Foot of a floor-standing robot arm, 300 a year. Datum: upright axis at floor level, y rearward.

- Floor: four M20 bolts on a 490 mm square.
- Reducer: fixed Ø260 foot at z 140, nine M16 from below on Ø190, one 10 mm dowel on that circle at 20°. Its turning Ø347 case starts at z 153; the eight M16 heads under it, on Ø316, hang to z 137.
- Cable tube: Ø61, central.
- Grease and earth: the reducer is greased through an M10×1 inlet from below at x 0, y 42, fed from an M10×1 nipple at x 142, y 120. M8 earth bolt at x −142, y 120.
- Connector plate: 336×98, at y 282, centred on z 77; M5 at x ±160, 41 above and below centre.
- Lead clamp: two M6 from below, y 141 and 249, seats at z 107.
- End stop: a slider with a 72×64×10 foot travels ±87 along x at y 223, sole at z 203.7. Its guide plate lies at z 214 on M8 at x ±45, ±110, y 183 and 263. Ø32 tubes (y 234, z 268) push outward at x ±129 with 55 kN, each held by an M8 screw.

Peaks: 7840 N m tilting, 4900 twisting. Wet grit.

The loads must pass from a 260 mm circle to four widely spaced bolts, round a hollow that holds the leads. Ductile iron, sand-cast over one core, gives that shape at 300 a year.

A 45° cone with a 12 mm wall spreads from radius 168 to 262. Tilting puts 7840/0.49 = 16 kN on a pair of floor bolts, so the corners thicken to 38 mm pads. Between them the plate's underside stays 6 mm clear, and only the pads touch the floor. The reducer sits on a 29 mm deck.

The room is open below, which supports the core and lets leads be drawn in. It runs into a box at the rear, whose face is milled for the connector plate.

A tower over that box has a milled way for the slider and two abutments. Each root is about 70 × 44 mm: 55 kN acting 51 mm above it gives about 130 MPa. Above the root the abutments are milled to 34 mm on both faces, for the tube and for its screw.

Without drains the slider's way is a blind trough 10.3 mm deep: wet grit cannot leave it, and what packs there can stop the slider short of its ±87 mm. At ±87 mm the slider's foot reaches x ±123, the very ends of the way, so the drains open there. A Ø10 hole at each end is drilled along x from the tower's end face at y 195, z 206.7, beside the abutment's root and clear of the connector plate. It reaches 2 mm below the way's floor, so that no sill holds water back and 2.3 mm of metal stays above it under the guide. Grit still settles on the flat floor, so the way must be hosed out through both holes at each service.

The part in CadQuery (millimetres):

```python
"""Base."""

import math
import cadquery as cq

X, Y, Z = cq.Vector(1, 0, 0), cq.Vector(0, 1, 0), cq.Vector(0, 0, 1)
STOCK = 3  # machining allowance on castings
LEAD_IN = 0.8
SLOT_PLAY = 1  # at each end of a dowel's slot
PITCH = {3: 0.5, 4: 0.7, 5: 0.8, 6: 1, 8: 1.25, 10: 1.5, 12: 1.75, 16: 2, 20: 2.5}
CLEARANCE = {3: 3.4, 4: 4.5, 5: 5.5, 6: 6.6, 8: 9, 10: 11, 12: 13.5, 16: 17.5, 20: 22}
HEAD = {3: (5.5, 2.5), 4: (7, 3), 5: (8.5, 4), 6: (10, 5), 8: (13, 6), 10: (16, 8), 12: (18, 10), 16: (24, 14), 20: (30, 17)}  # ISO 4762: head, key
BLOCK, BLOCK_PITCH = (122, 20, 24), 108


def evenly(count, first=0):
    return tuple(first + 360 * k / count for k in range(count))


def polar(r, angle):
    return r * math.cos(math.radians(angle)), r * math.sin(math.radians(angle))


def ring(z, d, angles):
    """The points of a bolt circle about the upright axis, at height z."""
    return [(*polar(d / 2, a), z) for a in angles]


PLATE, PLATE_CORNER, PLATE_LOW, PLATE_TOP = 570, 40, 6, 24
PAD, PAD_TOP, FLOOR_PITCH = 112, 38, 490
BASE_PARTING = 15
CONE_FOOT, CONE_SHOULDER, CONE_BLEND, BASE_WALL = (262, 28), (168, 122), 30, 12  # points are radius, height
BASE_NECK_D, BASE_TOP, BASE_CEILING = 284, 144, 114
BOX_W, BOX_TOP, BOX_START, BOX_FACE = 344, 132, 70, 282  # connector box
WINDOW, WINDOW_Z = (300, 68), 77
PANEL_SCREWS = [(x, z) for x in (-160, 160) for z in (-41, 41)]
EARTH_AT, NIPPLE_AT, J1_GREASE_R = (-142, 120), (142, 120), 42
FLOOR_PINS = [(x * 195, y * 245) for x in (-1, 1) for y in (-1, 1)]  # dowel holes in the pads
EYE_BOLTS = [(y, x) for x, y in FLOOR_PINS]  # M16 threads by which the folded robot is slung, with room to turn eyes to DIN 580
BASE_BLOCK, BOX_WEB_T, BOX_WEB_Z = (0, 195), 20, 107  # the lower clamp block hangs under a web across box and tower
TOWER_HALF, TOWER_Y, TOWER_TOP, TOWER_R, TOWER_SLAB = 171, (170, 274), 214, 177, 22  # TOWER_R: its face toward the reducer
SLIDER_Y, SLIDER_TRAVEL, SLIDER_PLAY, STOP_TOP = 223, 39, 0.3, 285
SLIDER_HORN = (28, 54)
SLIDER_FOOT = (72, 64, 10)
SLIDER_CORNER = 11
CRUSH_D = 32
CRUSH_LENGTH = 68
CRUSH_FLOOR = 8
CRUSH_STROKE = 48
CRUSH_AXIS = (234, 268)
ABUTMENT_X, ABUTMENT_T, ABUTMENT_Y = SLIDER_TRAVEL + SLIDER_HORN[0] / 2 + CRUSH_LENGTH + CRUSH_FLOOR, 34, (200, 270)
WAY_HALF, SLIDER_SOLE = SLIDER_TRAVEL + CRUSH_STROKE + SLIDER_FOOT[0] / 2, TOWER_TOP - SLIDER_FOOT[2] - SLIDER_PLAY
GUIDE_SCREWS = [(x, SLIDER_Y + y) for x in (-110, -45, 45, 110) for y in (-40, 40)]
J1_FOOT = 140
J1_CARRIER_D = 260
CABLE_TUBE_D = 61
J1_CARRIER_BOLTS = (190, evenly(9))  # circle, angles
J1_PIN, J1_PIN_CIRCLE, J1_PIN_ANGLE = 10, 190, 20


def level(z):
    return cq.Workplane("XY", origin=(0, 0, z))


def oblong(u, v, radius):
    """A rounded rectangle between the limits u and v."""
    return (
        cq.Sketch()
        .push([(sum(u) / 2, sum(v) / 2)])
        .rect(u[1] - u[0], v[1] - v[0])
        .reset()
        .vertices()
        .fillet(radius)
    )


def turn(points, blends=()):
    """Revolves (radius, level) points about the upright axis. blends: (index of a point, radius)."""
    section = cq.Sketch().polygon([*points, points[0]])
    for k, radius in blends:
        section = section.vertices(cq.selectors.NearestToPointSelector((*points[k], 0))).fillet(radius).reset()
    return cq.Workplane("XZ").placeSketch(section).revolve(360, (0, 0, 0), (0, 1, 0))


def rod(d, start, end):
    return level(start).circle(d / 2).extrude(end - start)


def drafted(sketch, below, above, taper):
    """A body that tapers both ways from its sketch, which lies on the parting."""
    parting = level(BASE_PARTING).placeSketch(sketch)
    return parting.extrude(above, taper=taper).union(parting.extrude(-below, taper=taper))


def pocket(points, z, size, height):
    """A machined face at z, clear up to height. size: length, width, corner radius."""
    return level(z).pushPoints(points).rect(size[0], size[1]).extrude(height).edges("|Z").fillet(size[2])


def seat(z, d, depth):
    """A fitting bore with its floor at z and a lead-in at its mouth."""
    r = d / 2
    return turn([(0, 0), (r, 0), (r, depth - LEAD_IN), (r + LEAD_IN, depth), (r + LEAD_IN, depth + 0.5), (0, depth + 0.5)]).translate((0, 0, z))


def holes(points, way, d, depth, spot=None, thread=0, pitch=0):
    """Holes from the points against way. thread: the tapped length; spot: (diameter, height) of the counterbore above the points."""
    r, core = d / 2, round(d - pitch + 0.01, 1) / 2
    top = [(0, spot[1]), (spot[0] / 2, spot[1]), (spot[0] / 2, 0), (r, 0)] if spot else [(0, 1), (r, 1)]
    foot = [(r, -thread), (core, -thread), (core, -depth)] if thread else [(r, -depth)]
    tool = turn([*top, *foot, (0, -depth)]).val()
    return cq.Workplane("XY").newObject([tool.moved(cq.Location(cq.Plane(cq.Vector(*p), normal=way))) for p in points])


def tapped(points, way, m, length, spot=None):
    return holes(points, way, m, length + 3 * PITCH[m], spot, length, PITCH[m])


CORNERS = [(x, y) for x in (-1, 1) for y in (-1, 1)]


def base_room():
    """Open to the floor; the connector box opens into it."""
    (foot, low), (shoulder, high) = CONE_FOOT, CONE_SHOULDER
    inset = BASE_WALL * math.sqrt(2)
    ceiling = BASE_CEILING - STOCK
    cone = turn(
        [(0, -STOCK), (foot - inset + 1, -STOCK), (foot - inset, low), (shoulder - inset + high - ceiling, ceiling), (0, ceiling)],
        blends=[(2, 20), (3, 20)],
    )
    box = (
        level(-STOCK)
        .placeSketch(oblong((-WINDOW[0] / 2 - 9, WINDOW[0] / 2 + 9), (BOX_START + BASE_WALL, BOX_FACE - 16), 15))
        .extrude(BOX_TOP - BASE_WALL + STOCK, taper=2)
    )
    tower = (
        level(ceiling)
        .placeSketch(oblong((-WINDOW[0] / 2 - 3, WINDOW[0] / 2 + 3), (TOWER_Y[0] + BASE_WALL, TOWER_Y[1] - BASE_WALL - 1), 15))
        .extrude(TOWER_TOP - TOWER_SLAB - ceiling)
        .cut(rod(2 * (TOWER_R + BASE_WALL), ceiling, TOWER_TOP))
    )
    window = (
        cq.Workplane("XZ", origin=(0, BOX_FACE - 25, 0))
        .placeSketch(oblong((-WINDOW[0] / 2, WINDOW[0] / 2), (WINDOW_Z - WINDOW[1] / 2, WINDOW_Z + WINDOW[1] / 2), 6))
        .extrude(-35)
    )
    web = (
        level(BOX_WEB_Z - 2)
        .placeSketch(oblong((-BOX_WEB_T / 2, BOX_WEB_T / 2), (BASE_BLOCK[1] - BLOCK[0] / 2 - 3, BOX_FACE - 14), 4))
        .extrude(TOWER_TOP - BOX_WEB_Z)
    )
    return (
        cone.union(box)
        .cut(rod(BASE_NECK_D + 6, ceiling, BOX_TOP))
        .union(tower)
        .union(rod(CABLE_TUBE_D - 2 * STOCK, ceiling - 1, BASE_TOP + 2 * STOCK))
        .union(window)
        .cut(web)
    )


def base_skin():
    half = PLATE / 2
    skin = drafted(oblong((-half + 2, half - 2), (-half + 2, half - 2), PLATE_CORNER), BASE_PARTING - PLATE_LOW, PLATE_TOP - BASE_PARTING, 3)

    corner = (
        cq.Sketch()
        .push([(half - PAD / 2, half - PAD / 2)])
        .rect(PAD, PAD)
        .reset()
        .vertices(">X and >Y")
        .fillet(PLATE_CORNER)
    )
    pad = drafted(corner, BASE_PARTING + STOCK, PAD_TOP + 1.5 - BASE_PARTING, 2)
    for angle in evenly(4):
        skin = skin.union(pad.rotate((0, 0, 0), (0, 0, 1), angle))

    top, neck = BASE_TOP + STOCK, BASE_NECK_D / 2
    toe = sum(CONE_FOOT) - PLATE_TOP - 0.5  # where the cone flares into the plate
    cone = turn(
        [(0, BASE_PARTING), (toe + 13, BASE_PARTING), (toe + 13, PLATE_TOP - 1), (toe, PLATE_TOP + 0.5), CONE_SHOULDER,
         (neck + 1, CONE_SHOULDER[1] + 11), (neck, top), (0, top)],
        blends=[(3, CONE_BLEND), (4, CONE_BLEND), (5, 4)],
    )
    box = (
        level(BASE_PARTING)
        .placeSketch(oblong((-BOX_W / 2 - 4, BOX_W / 2 + 4), (BOX_START, BOX_FACE + STOCK + 3), 8))
        .extrude(BOX_TOP - BASE_PARTING, taper=1.5)
    )
    tower = (
        level(BOX_TOP - 1)
        .placeSketch(oblong((-TOWER_HALF, TOWER_HALF), TOWER_Y, 8))
        .extrude(TOWER_TOP + STOCK + 1 - BOX_TOP, taper=1.5)
        .cut(turn([(0, BOX_TOP - 1), (TOWER_R, BOX_TOP - 1), (TOWER_R + 2, TOWER_TOP + STOCK), (0, TOWER_TOP + STOCK)]))
    )
    abutment = (
        level(TOWER_TOP + STOCK)
        .placeSketch(oblong((ABUTMENT_X - STOCK - 2, ABUTMENT_X + ABUTMENT_T + STOCK + 2), ABUTMENT_Y, 8))
        .extrude(STOP_TOP - TOWER_TOP - STOCK, taper=1.5)
    )
    tower = tower.union(abutment).union(abutment.mirror("YZ"))
    return skin.union(cone).union(box).union(tower)


FLOOR_BOLTS = [(x * FLOOR_PITCH / 2, y * FLOOR_PITCH / 2, PAD_TOP) for x, y in CORNERS]
GREASE_INLET = holes([(0, J1_GREASE_R, BASE_CEILING)], -Z, 10, J1_FOOT - BASE_CEILING + 8, spot=(18, STOCK + 1), thread=10, pitch=1)
NIPPLE_THREAD = holes([(*NIPPLE_AT, BOX_TOP - 1.5)], Z, 10, BASE_WALL, spot=(18, 2.5))
EARTH_THREAD = holes([(*EARTH_AT, BOX_TOP - 1.5)], Z, 8, BASE_WALL, spot=(18, 2.5))  # its spot face stays bare
BASE_BLOCK_THREADS = tapped([(BASE_BLOCK[0], BASE_BLOCK[1] + y * BLOCK_PITCH / 2, BOX_WEB_Z) for y in (-1, 1)], -Z, 6, 12, spot=(16, 3))
GUIDE_THREADS = tapped([(x, y, TOWER_TOP) for x, y in GUIDE_SCREWS], Z, 8, 15)
CRUSH_SCREWS = [holes([(x * (ABUTMENT_X + ABUTMENT_T), *CRUSH_AXIS)], X * x, CLEARANCE[8], ABUTMENT_T + 1) for x in (-1, 1)]
# They open into the front corners of the slider's way, 2 mm below its floor, and pass beside the abutments' roots
WAY_DRAINS = [holes([(x * TOWER_HALF, 195, SLIDER_SOLE + 3)], X * x, 10, 56) for x in (-1, 1)]
ABUTMENT_FACES = [(x * at, CRUSH_AXIS[0]) for x in (-1, 1) for at in (ABUTMENT_X - 15, ABUTMENT_X + ABUTMENT_T + 15)]
ABUTMENT_FOOT = CRUSH_AXIS[1] - CRUSH_D / 2 - 6
BASE_FEATURES = [
    # feet
    pocket([(x * (PLATE - PAD) / 2, y * (PLATE - PAD) / 2) for x, y in CORNERS], 0, (PAD + 24, PAD + 24, 12), -STOCK - 1),
    # carrier bolts
    holes(ring(BASE_CEILING, *J1_CARRIER_BOLTS), -Z, CLEARANCE[16], J1_FOOT - BASE_CEILING + 8, spot=(HEAD[16][0] + 1.5, STOCK + 1)),
    # top face
    rod(BASE_NECK_D + 10, BASE_TOP, BASE_TOP + STOCK + 1),
    # reducer seat
    seat(J1_FOOT, J1_CARRIER_D, BASE_TOP - J1_FOOT),
    # cable tube seat
    seat(BASE_CEILING - STOCK - 1, CABLE_TUBE_D, J1_FOOT - BASE_CEILING + STOCK + 1),
    # reducer dowel slot: it points at the pilot, so it sets the angle and nothing else
    level(J1_FOOT + 1)
    .transformed(rotate=(0, 0, J1_PIN_ANGLE))
    .center(J1_PIN_CIRCLE / 2, 0)
    .slot2D(J1_PIN + 2 * SLOT_PLAY, J1_PIN)
    .extrude(-13),
    # floor bolts
    holes(FLOOR_BOLTS, Z, CLEARANCE[20], PAD_TOP + 1, spot=(42, 2.5)),
    # eye bolts
    holes([(x, y, PAD_TOP) for x, y in EYE_BOLTS], Z, 16, PAD_TOP + 1, spot=(36, 2.5)),
    # abutment faces
    pocket(ABUTMENT_FACES, ABUTMENT_FOOT, (30, ABUTMENT_Y[1] - ABUTMENT_Y[0] + 26, 12), STOP_TOP + 1 - ABUTMENT_FOOT),
    # tower top
    pocket([(0, sum(TOWER_Y) / 2)], TOWER_TOP, (2 * WAY_HALF, TOWER_Y[1] - TOWER_Y[0] + 24, 12), STOCK + 1),
    # way of the stop
    pocket([(0, SLIDER_Y)], SLIDER_SOLE, (2 * WAY_HALF, SLIDER_FOOT[1] + SLIDER_PLAY, SLIDER_CORNER), SLIDER_FOOT[2] + 1),
    GREASE_INLET, NIPPLE_THREAD, EARTH_THREAD, BASE_BLOCK_THREADS, GUIDE_THREADS,
    # connector face
    pocket([(0, BOX_FACE + 15)], -1, (BOX_W + 30, 30, 12), BOX_TOP + 2),
]
PANEL_THREADS = tapped([(x, BOX_FACE, WINDOW_Z + z) for x, z in PANEL_SCREWS], Y, 5, 10)
BASE_DOWELS = holes([(x, y, PAD_TOP + 2) for x, y in FLOOR_PINS], Z, 8, PAD_TOP + 2 + STOCK)
# leak holes
BASE_VENTS = holes(ring(BASE_TOP + STOCK, 236, evenly(9, 20)), Z, 8, BASE_TOP - BASE_CEILING + 2 * STOCK + 1)

base = base_skin().cut(base_room())
for feature in [BASE_DOWELS, BASE_VENTS, *BASE_FEATURES, PANEL_THREADS, *CRUSH_SCREWS, *WAY_DRAINS]:
    base = base.cut(feature)

result = base
```
